Inside the mannequin's chest a tray runs forward on two ball slides. I'm after the bracket that holds both slides on the chest's deck.

Datum: deck top, on the body's axis, y to the rear. The deck has M4 threads at x = ±14, y = ±44. The slides' fixed backs stand at x = ±45 and face outward, with M4 threads at y = -41 and 35, 37 mm above the deck. Between the slides a strapped battery pack hangs down to 30 mm above the deck, so keep that space free. The slides' own end stops take any push on the shut tray.

The shut tray's steel tab stops with its rear face at y = 59.5. A 10 x 3 mm magnet, centred 41 mm up, must meet it there. Payload is 20 N, centred at y = -18.5 when shut, and the tray travels 200 mm. All that travels with it (the slides' moving members, tray, battery, boards and the chest's front) weighs about 11 N more, centred near y = -30 when shut. The slides have to stay parallel. Quantity: 10 a year, used indoors.

Parallel slides are easiest to get when one part holds both, so I fold a U from 2 mm 5052-H32. This alloy bends to an inner radius of one thickness, and laser and press brake need no tooling of their own at ten a year.

The side walls have their inner faces at x = ±45, flat against the slides' backs, and rise 47 mm, 10 mm past the screw line. The floor is only 2 mm thick, so the space under the battery stays open. All eight screw holes are 4.5 mm.

With the tray open, the payload hangs 178 mm ahead of the front slide screws and the drawer's own weight 189 mm. The rear pair, 76 mm back, holds them with (20 × 178 + 11 × 189) / 76 = 74 N. The front pair bears 105 N, which is little for M4.

At the rear, a tongue 24 mm wide folds up with its front face at y = 62.5. The 3 mm magnet glued there ends exactly at the tray's tab.

The model, in build123d:

```python
"""Slide cradle."""

from collections import namedtuple
from build123d import *

EDGE = 0.4  # lead-in of every fitted hole
REAMER_ROOM = 0.7  # a blind hole is drilled this much deeper than it is reamed
SUNK = 0.2  # countersunk heads lie this far under the face
BEAM_Z = 1183
SLIDE_X = 45
SLIDE_Y = -3
SLIDE_Z = 1220
SLIDE_FIXED_HOLES = (-38, 38)
CRADLE, CRADLE_Y, CRADLE_TOP, CRADLE_SCREWS, CATCH_WIDTH = 2, (-52, 52), 1230, [(x, y) for x in (-14, 14) for y in (-44, 44)], 24
TRAY_Y = (-91, 59.5)
MAGNET = (10, 3)
Drilling = namedtuple("Drilling", "kind at along d depth through", defaults=(False,))
THREAD_PITCH = {2.5: 0.45, 3: 0.5, 4: 0.7, 5: 0.8, 6: 1, 8: 1, 12: 1.75}  # M8 is the fine one
TAP_DRILL = {2.5: 2.05, 3: 2.5, 4: 3.3, 5: 4.2, 6: 5, 8: 7, 12: 10.2}
CLEARANCE = {2.5: 2.9, 3: 3.4, 4: 4.5, 5: 5.5, 6: 6.6}
UP = (0, 0, 1)
LOW = (Align.CENTER, Align.CENTER, Align.MIN)


def countersink(screw):
    """Diameter of the 90 degree countersink for an ISO 10642 head."""
    return 2.24 * screw + 2 * SUNK


def drilled_size(hole):
    """Diameter and full depth that the drill leaves, ahead of a tap or reamer."""
    if hole.kind == "tapped":
        return TAP_DRILL[hole.d], hole.depth + (0 if hole.through else 2 * THREAD_PITCH[hole.d])
    if hole.kind == "reamed":
        return round(hole.d - 0.2, 1), hole.depth + (0 if hole.through else REAMER_ROOM)
    return CLEARANCE[hole.d] if hole.kind == "sunk" else hole.d, hole.depth


def drill(holes):
    """Cuts the holes into the part that is being built."""
    for hole in holes:
        with Locations(Plane(hole.at, z_dir=hole.along)):
            d, depth = drilled_size(hole)
            Cylinder(d / 2, depth, align=LOW, mode=Mode.SUBTRACT)
            if hole.kind in ("tapped", "reamed"):
                Cylinder(hole.d / 2, hole.depth, align=LOW, mode=Mode.SUBTRACT)
            if hole.kind in ("reamed", "bored"):
                Cone(hole.d / 2 + EDGE, hole.d / 2, EDGE, align=LOW, mode=Mode.SUBTRACT)
            if hole.kind == "sunk":
                Cone(countersink(hole.d) / 2, d / 2, (countersink(hole.d) - d) / 2, align=LOW, mode=Mode.SUBTRACT)


def bent_strip(points, thickness):
    """The section of a strip whose middle follows the points, bent to an inner radius of one thickness."""
    with BuildSketch() as sketch:
        with BuildLine() as line:
            FilletPolyline(points, radius=1.5 * thickness)
        trace(line.line, line_width=thickness)
    return sketch.sketch


CRADLE_FLANGE = CRADLE_TOP - BEAM_Z
CATCH_Y = TRAY_Y[1] + MAGNET[1]

x, mid = SLIDE_X + CRADLE / 2, CRADLE / 2
with BuildPart() as part:
    extrude(Plane.XZ.offset(-CRADLE_Y[0]) * bent_strip([(-x, CRADLE_FLANGE), (-x, mid), (x, mid), (x, CRADLE_FLANGE)], CRADLE), CRADLE_Y[1] - CRADLE_Y[0], dir=(0, 1, 0))
    extrude(Plane.YZ * bent_strip([(CRADLE_Y[1], mid), (CATCH_Y + mid, mid), (CATCH_Y + mid, CRADLE_FLANGE + 1)], CRADLE), CATCH_WIDTH / 2, both=True)
    drill([Drilling("drilled", (x, y, 0), UP, CLEARANCE[4], CRADLE) for x, y in CRADLE_SCREWS])
    drill([Drilling("drilled", (side * SLIDE_X, SLIDE_Y + y, SLIDE_Z - BEAM_Z), (side, 0, 0), CLEARANCE[4], CRADLE) for side in (1, -1) for y in SLIDE_FIXED_HOLES])

result = part.part
```
